The same small direct drive turns all three axes of a drone's camera mount. We need its output shaft. Distances run back from the output face.

- Bearings 10 x 19 x 5 mm at 5 to 10 and 18 to 23. A 25 N spring pushes the front one's outer ring forward, and the shaft must close that force. The rear one's inner ring is bonded to the shaft with retaining compound.
- Motor rotor, bore 10.03, from 24 to 39.5; encoder ring, bore 10.02, from there to 41. Both are glued on.
- The driven piece has a 10.02 recess, 2.2 deep, and up to four 2.9 holes on a 16 mm circle.
- The housing's front, 22 mm across, begins at 5.
- A cable plug of 4.6 x 3 mm must pass through, inside a soft sleeve of 6 mm bore and 7.15 mm outside, which is pushed into the shaft.
- Worst load: 35 N across the axis, 96 mm ahead of the output face.
- 300 a year.

The plug and its sleeve ask for a 7 mm bore, and the bearings allow 10 mm outside, so the wall is 1.5 mm. At the front bearing the load bends it with 35 x 103.5 = 3.6 N m, or 49 MPa. 7075-T6 is chosen less for that than for its hardness, in the bearing seats and in the four M2.5 threads of a 4 mm flange.

Only the front seat is tight, at 10.005 mm. Behind it the shaft drops to 9.98 mm, so that it slides through the rear bearing from the front, and the rotor and the encoder ring go on from behind.

The spring's force enters at a 12.4 mm shoulder, which touches only the front bearing's inner ring. It leaves at a circlip in a 9.6 mm groove, right behind the rear bearing.

A 9.98 mm pilot, 2 mm high, centres the driven piece. Apart from the four threads everything is round about one axis, so it is turned.

The part in FreeCAD (millimetres):

```python
"""Drive shaft."""

import math
import FreeCAD as App
import Part
from FreeCAD import Vector

FLANGE_D, FLANGE_T, FLANGE_PCD, PILOT_D, PILOT_H, BORE_D = 21.5, 4, 16, 10, 2, 7
BEARING_W = 5
BEARING_Z = (5, 18)
JOURNAL_D = 10.005
SLIDING_JOURNAL_D = 9.98
INNER_SHOULDER_D = 12.4
CLIP_Z = BEARING_Z[1] + BEARING_W
CLIP_GROOVE_D = 9.6
CLIP_GROOVE_W = 1.1
SHAFT_END = 41


def polar(r, angle):
    return r * math.cos(math.radians(angle)), r * math.sin(math.radians(angle))


def ring_of(pcd, count=4, start=45):
    return [polar(pcd / 2, start + 360 * k / count) for k in range(count)]


def half_section(points):
    """The outline (radius, z) of a round piece, to be revolved about z."""
    corners = [Vector(r, 0, z) for r, z in points]
    return Part.Face(Part.makePolygon(corners + corners[:1]))


shoulder = BEARING_Z[0]
end = SHAFT_END
groove = CLIP_Z

tight, r, pilot, flange = JOURNAL_D / 2, SLIDING_JOURNAL_D / 2, PILOT_D / 2 - 0.01, FLANGE_D / 2
shaft = half_section([
    (BORE_D / 2, -PILOT_H), (pilot - 0.3, -PILOT_H), (pilot, 0.3 - PILOT_H), (pilot, 0),
    (flange, 0), (flange, FLANGE_T), (INNER_SHOULDER_D / 2, FLANGE_T),
    (INNER_SHOULDER_D / 2, shoulder), (tight, shoulder), (tight, shoulder + BEARING_W),
    (r, shoulder + BEARING_W + 0.5),
    (r, groove), (CLIP_GROOVE_D / 2, groove),
    (CLIP_GROOVE_D / 2, groove + CLIP_GROOVE_W), (r, groove + CLIP_GROOVE_W),
    (r, end - 0.4), (r - 0.4, end), (BORE_D / 2, end),
]).revolve(Vector(0, 0, 0), Vector(0, 0, 1), 360)

holes = [Part.makeCylinder(2.5 / 2, FLANGE_T, Vector(x, y, 0)) for x, y in ring_of(FLANGE_PCD)]
shaft = shaft.cut(holes)

result = shaft
Part.show(result)
```
